- Task: lead current past a pack of disc springs in a surge arrester. Four share the work, one on each side.
- Datum: the electrode's face under the pack, z = 0. The face above is at z = 12.2.
- Springs and two washers are 9.0 mm high as fitted and 26 mm across. That leaves 1.6 mm at each end for all four parts together.
- A spigot, 11.9 mm across, runs up the middle.
- The surrounding cup has a 47 mm bore.
- The springs clamp whatever lies at their ends with 2.2 kN.
- Movement: 1.2 mm as the springs are first pressed, then tenths of a millimetre with temperature.
- Fault current: 16 kA for 0.2 s through the four. They need not be reusable afterwards.
- 12,000 a year.

The link must carry kiloamps yet bend easily, so it is thin copper foil, 0.4 mm, which also uses up exactly the 1.6 mm at each end. At 25 mm wide, four give 40 mm². A fault puts 400 A/mm² through them for 0.2 s and warms them by about 220 K if no heat escapes.

Each is a C: two eyes joined by a bow. The 12.2 mm holes fit over the spigot, and the springs do the clamping, so there is no rivet or solder. The bow starts 13.5 mm from the centre, just outside the washers, and turns through a wide 5.5 mm radius so that it flexes. Its corners reach 22.7 mm, inside the cup's 23.5 mm.

All four are alike, 11.0 mm high. Turned 90° from one another, each lies one thickness above the last. They are blanked flat, bent and tinned.

The part in FreeCAD (millimetres):

```python
"""Shunt. As fitted; its arms spring apart over the free springs."""

import FreeCAD as App
import Part
from FreeCAD import Vector

SPRINGS = 4
SPRING_ID = 12.2
SPRING_FREE = 2.05
SPRING_SET = 0.3  # each disc is pressed by this much: 2.2 kN on the blocks
THRUST = (12, 26, 1)  # AS 1226: bore, outside, thickness
SHUNTS, SHUNT_T, SHUNT_W, SHUNT_REACH = 4, 0.4, 25, 13.5  # 40 mm2 of foil, in bows that flex with the springs
SPRING_H = SPRING_FREE - SPRING_SET
EYES_H = SHUNTS * SHUNT_T
PACK_H = SPRINGS * SPRING_H + 2 * THRUST[2] + 2 * EYES_H
SHUNT_H = PACK_H - EYES_H + SHUNT_T  # each lies one thickness above the last


def slot(r):
    """A slot-shaped bar along y, with ends of radius r about the reach."""
    x, y, z = SHUNT_REACH, -SHUNT_W, SHUNT_H / 2
    wire = Part.Wire([
        Part.LineSegment(Vector(-x, y, z - r), Vector(x, y, z - r)).toShape(),
        Part.Arc(Vector(x, y, z - r), Vector(x + r, y, z), Vector(x, y, z + r)).toShape(),
        Part.LineSegment(Vector(x, y, z + r), Vector(-x, y, z + r)).toShape(),
        Part.Arc(Vector(-x, y, z + r), Vector(-x - r, y, z), Vector(-x, y, z - r)).toShape(),
    ])
    return Part.Face(wire).extrude(Vector(0, 2 * SHUNT_W, 0))


# the bow round the spring pack
bow = slot(SHUNT_H / 2).cut(slot(SHUNT_H / 2 - SHUNT_T))

# eyes and strip
r = SHUNT_W / 2
outline = Part.Wire([
    Part.Arc(Vector(0, r, 0), Vector(-r, 0, 0), Vector(0, -r, 0)).toShape(),
    Part.LineSegment(Vector(0, -r, 0), Vector(SHUNT_W, -r, 0)).toShape(),
    Part.LineSegment(Vector(SHUNT_W, -r, 0), Vector(SHUNT_W, r, 0)).toShape(),
    Part.LineSegment(Vector(SHUNT_W, r, 0), Vector(0, r, 0)).toShape(),
])
strip = Part.Face(outline).extrude(Vector(0, 0, SHUNT_H))
strip = strip.cut(Part.makeCylinder(SPRING_ID / 2, SHUNT_H))

shunt = bow.common(strip).removeSplitter()

result = shunt
Part.show(result)
```
